Our gantry's two runways must stand at the right distance for the bridge, but the welded side beams between them vary by a few millimetres. Design the piece that goes between a side beam's front flange and the runway's flange to make up the difference. The fitters choose its thickness at erection, anywhere from 0 to 9.5 mm; draw the nominal one.

Both flanges are 203.2 wide and 296 high. Six M16 screws pass through at 0 and ±75 mm across and ±124 mm in height from the flange's middle. They run through the beam's flange into threads in the runway's, each 19.05 mm thick, and the runway's tube lies behind the upper three. So the fitters choose the screws with the packer: 35 mm long under 3 mm of packer, 40 from 3 to 7, and 45 above. Then they neither bottom on the tube, which would leave the joint loose, nor run short of thread. The joint hangs the front runway from the beam, with up to 3.3 kN, and it must also conduct the protective earth. Two per machine, 24 a year.

I fill the whole joint, 203.2 x 296 mm, instead of slipping horseshoe shims round the screws. The flanges then bear on each other over their full face, and the runway can't rock under its 3.3 kN.

The nominal thickness is 4.76 mm, a stock plate in the middle of the 0 to 9.5 range, so an error either way can be taken up. Six 18 mm holes follow the screw pattern with 2 mm of play. The corners have a 3 mm radius.

The outline is flat and the thickness comes with the plate, so laser cutting from S235 does everything, and other thicknesses use the same cutting file. The part is zinc plated rather than painted, because paint would insulate the earth path.

The model, in build123d:

```python
"""Flange packer."""

from build123d import *

PX = (1, 0, 0)
PY = (0, 1, 0)
PZ = (0, 0, 1)
HANGING = (Align.CENTER, Align.CENTER, Align.MAX)


def pair(half, middle=0):
    return [middle - half, middle + half]


def row(count, pitch, middle=0):
    return [middle + (k - (count - 1) / 2) * pitch for k in range(count)]


def grid(xs, ys):
    return [(x, y) for x in xs for y in ys]


def level(points, z):
    return [(x, y, z) for x, y in points]


T5 = 4.76
CLEAR = {4: 4.5, 5: 5.5, 6: 6.6, 8: 9, 10: 11, 12: 13.5, 16: 18}
TUBE = 203.2
HALF = TUBE / 2
PACKER = T5  # nominal; each is chosen at erection, from 0 to 9.5, to bring the rails to the bridge's span
FLANGE_L, FLANGE_ACROSS, FLANGE_ALONG = 296, 75, 124
FLANGE_BOLTS = grid(row(3, FLANGE_ACROSS), pair(FLANGE_ALONG))


def at(origin=(0, 0, 0), z=PZ, x=None):
    """A place by its origin and the ways of its z and x axes."""
    return Plane(tuple(origin), x_dir=x or (PY if abs(tuple(z)[0]) > 0.99 else PX), z_dir=z).location


def drill(d, depth, points, face=PZ):
    with Locations(*[at(p, face) for p in points]):
        Cylinder(d / 2, depth, align=HANGING, mode=Mode.SUBTRACT)


def prism(corners, length, r=0, plane=Plane.XY, mode=Mode.ADD):
    with BuildSketch(plane) as outline:
        Polygon(*corners, align=None)
        if r:
            fillet(outline.vertices(), r)
    extrude(outline.sketch, length, dir=plane.z_dir, mode=mode)


def slab(xs, ys, thickness, r=0, z=0):
    prism([(xs[0], ys[0]), (xs[1], ys[0]), (xs[1], ys[1]), (xs[0], ys[1])], thickness, r, Plane.XY.offset(z))


holes = FLANGE_BOLTS
d = CLEAR[16]
t = PACKER

with BuildPart() as p:
    slab(pair(HALF), pair(FLANGE_L / 2), t, 3)
    drill(d, t, level(holes, t))

result = p.part
```
